A robot joint's brake has a slipping clutch. This part holds the clutch down and carries the pivot of the release lever.

- Datum: the housing's ledge, z = 0, on the motor's axis.
- The ledge has four M3 threads on an 82 mm circle, at 20° and every 90° from there.
- Below z = 0, in a round recess 68.4 mm across, lies a friction ring of 54.4 × 68 mm. A spring presses it up against this part with 130 N.
- The clutch slips at 2.5 N m.
- The lever is 57 mm wide over its two arms, centred on the x axis. It swings on a 2 mm pin along y, at x = −29, z = 7.3, which this part must hold tight. The lever's load is a few newtons.
- Brake parts, up to 54 mm across, pass through the middle. Above z = 2 mm moves one that is 59 mm across.
- An encoder disc of 53 mm turns at z = 12.3.
- Indoors, dry, 0 to 50 °C. 3,000 a year.

Both jobs fit in one piece of 1 mm sheet: a flat ring for the clutch, and two ears bent up for the lever. Laser cutting and two bends suit 3,000 a year, and DC01 bends round an inner radius of 1 mm.

The ring is 54.4 mm inside and 68 outside, so it backs the whole friction ring. Four lugs, 10 mm wide, reach out to the screws. Slipping puts only 2.5 / 0.041 / 4 = 15 N sideways on each.

The ears' inner faces are 57.6 mm apart, 0.3 mm clear of the lever on each side. Their holes are reamed 0.02 mm under the pin, which holds it. The ears end at z = 10.3, below the encoder disc. Zinc plating keeps rust off the friction face.

The lugs are the weak spot. Each bends under 32.5 N about 7.7 mm from its screw head, which gives roughly 150 MPa, near the yield of the softest DC01. First samples must show that they stay flat.

The part in CadQuery (millimetres):

```python
"""Large preload plate."""

from math import atan2, cos, degrees, radians, sin, sqrt

import cadquery as cq

disc_r, eye_r = 34, 27.2
stop_r, stop_d = 24, 5
lug_r, lug_width = 41, 10
lug_fillet = 1.5
CLEAR = 3.4
THIN = 1
PIVOT_Z = 7.3
PIVOT_D = 2
EAR = 3
LUG_ANGLE = 20
LEVER_PLAY = 0.3
PIN_PRESS = 0.02

tip_r = stop_r + stop_d / 2 - 0.5
arm_y = tip_r + 1.5
pivot_x = -tip_r - 3
root = arm_y + LEVER_PLAY


def polar(r, angle):
    return r * cos(radians(angle)), r * sin(radians(angle))


def turned(x, y, angle):
    c, s = polar(1, angle)
    return x * c - y * s, x * s + y * c


def lugged_disc():
    """The disc with its four round-ended lugs, filleted where they meet."""
    half = lug_width / 2
    inner = lug_r - 6  # centre of the lug's inner round end
    # centre of the fillet that touches both the disc and the inner round end
    fx = ((disc_r + lug_fillet) ** 2 + inner**2 - (half + lug_fillet) ** 2) / (2 * inner)
    fy = sqrt((disc_r + lug_fillet) ** 2 - fx**2)
    spread = degrees(atan2(fy, fx))
    share = half / (half + lug_fillet)
    tx, ty = inner + (fx - inner) * share, fy * share

    outline = cq.Workplane("XY").moveTo(*polar(disc_r, LUG_ANGLE - 90 + spread))
    for angle in (LUG_ANGLE + k * 90 for k in range(4)):
        outline = (
            outline.threePointArc(polar(disc_r, angle - 45), polar(disc_r, angle - spread))
            .tangentArcPoint(turned(tx, -ty, angle), relative=False)
            .tangentArcPoint(turned(inner, -half, angle), relative=False)
            .lineTo(*turned(lug_r, -half, angle))
            .tangentArcPoint(turned(lug_r, half, angle), relative=False)
            .lineTo(*turned(inner, half, angle))
            .tangentArcPoint(turned(tx, ty, angle), relative=False)
            .tangentArcPoint(polar(disc_r, angle + spread), relative=False)
        )
    return outline.close().extrude(THIN)


def bend_section(x, y, z, thickness):
    """A right-angle bend about a line along x through (y, z); its inner radius is the sheet's thickness."""
    c = sqrt(0.5) * thickness
    return (
        cq.Workplane("YZ", origin=(x, y, z))
        .moveTo(0, -2 * thickness)
        .threePointArc((2 * c, -2 * c), (2 * thickness, 0))
        .lineTo(thickness, 0)
        .threePointArc((c, -c), (0, -thickness))
        .close()
    )


plate = (
    lugged_disc()
    .union(cq.Workplane("XY").center(pivot_x, 0).rect(2 * EAR, 2 * root).extrude(THIN))
    .cut(cq.Workplane("XY").circle(eye_r).extrude(THIN))
    .cut(cq.Workplane("XY").polarArray(lug_r, LUG_ANGLE, 360, 4).circle(CLEAR / 2).extrude(THIN))
)

# the lever's pivot ears
bend = bend_section(pivot_x - EAR, root, 2 * THIN, THIN).extrude(2 * EAR)
ear = (
    cq.Workplane("XZ", origin=(pivot_x, root + THIN, PIVOT_Z))
    .moveTo(-EAR, 2 * THIN - PIVOT_Z)
    .lineTo(EAR, 2 * THIN - PIVOT_Z)
    .lineTo(EAR, 0)
    .threePointArc((0, EAR), (-EAR, 0))
    .close()
    .moveTo(0, 0)
    .circle((PIVOT_D - PIN_PRESS) / 2)
    .extrude(-THIN)
)
pivot_ear = bend.union(ear)

result = plate.union(pivot_ear).union(pivot_ear.mirror("XZ"))
```
